Between a servo motor's rear face and its cast cover, this part must keep out coolant spray, on 8000 motors a year. The cover has a lip round its edge that leaves a seat 52.8 mm square, with 4.4 mm corner radii, and holds the faces 1.5 mm apart. The motor's opening is 49 x 47 mm and the cover's hollow 48.4 mm square. M2.5 screws pass at (±22.8, ±22.8) from the centre, through 3.4 mm cover holes that are open to the spray. Round each screw, a pillar 7.8 mm across in the cover faces a boss 7 mm across in the motor's opening. Tabs on the cover reach out to 23.35 mm above and below the centre and need a free way through. It should stay on the cover when that is taken off.

Coolant can come in at the edge and also down the four screw holes, so one flat piece has to seal both. I cut it from 2 mm fluororubber sheet on a steel-rule die. In the 1.5 mm gap it is squeezed by a quarter. A self-adhesive back keeps it on the cover.

The outside is 52.6 mm square, which leaves 0.1 mm to the lip all round. The band is 2.5 mm wide, so its inner edge lies 23.8 mm from the centre and clears the tabs by 0.45 mm. At the corners it widens to leave 3.1 mm of rubber between each 3 mm screw hole and the inside. Of that, 1.8 mm is squeezed between pillar and boss, and water in the hole stays cut off from the encoder. Of the band, 1.8 mm is squeezed at left and right and 2.1 mm above and below; the rest hangs over the openings.

The model, in CadQuery:

```python
"""Cover gasket."""

import cadquery as cq

FRAME = 55
CAST_R = 0.8  # radius of the gasket's inside corners
COVER_SCREW = 22.8
GASKET_T, GASKET_BAND, GASKET_WEB, GASKET_HOLE_D, GASKET_PLAY = 2, 2.5, 3.1, 3, 0.1
LIP_W = 1.1
COVER_R = 5.5


def corners(x, y):
    return [(x, y), (-x, y), (-x, -y), (x, -y)]


COVER_SCREWS = corners(COVER_SCREW, COVER_SCREW)

outer = FRAME - 2 * (LIP_W + GASKET_PLAY)

outside = (
    cq.Workplane("XY")
    .rect(outer, outer)
    .extrude(GASKET_T)
    .edges("|Z")
    .fillet(COVER_R - LIP_W - GASKET_PLAY)
)

screw_webs = (
    cq.Workplane("XY")
    .pushPoints(COVER_SCREWS)
    .circle(GASKET_HOLE_D / 2 + GASKET_WEB)
    .extrude(GASKET_T)
)
inside = (
    cq.Workplane("XY")
    .rect(outer - 2 * GASKET_BAND, outer - 2 * GASKET_BAND)
    .extrude(GASKET_T)
    .cut(screw_webs)
    .edges("|Z")
    .fillet(CAST_R)
)

gasket = (
    outside.cut(inside)
    .faces(">Z")
    .workplane(origin=(0, 0, GASKET_T))
    .pushPoints(COVER_SCREWS)
    .hole(GASKET_HOLE_D)
)

result = gasket
```
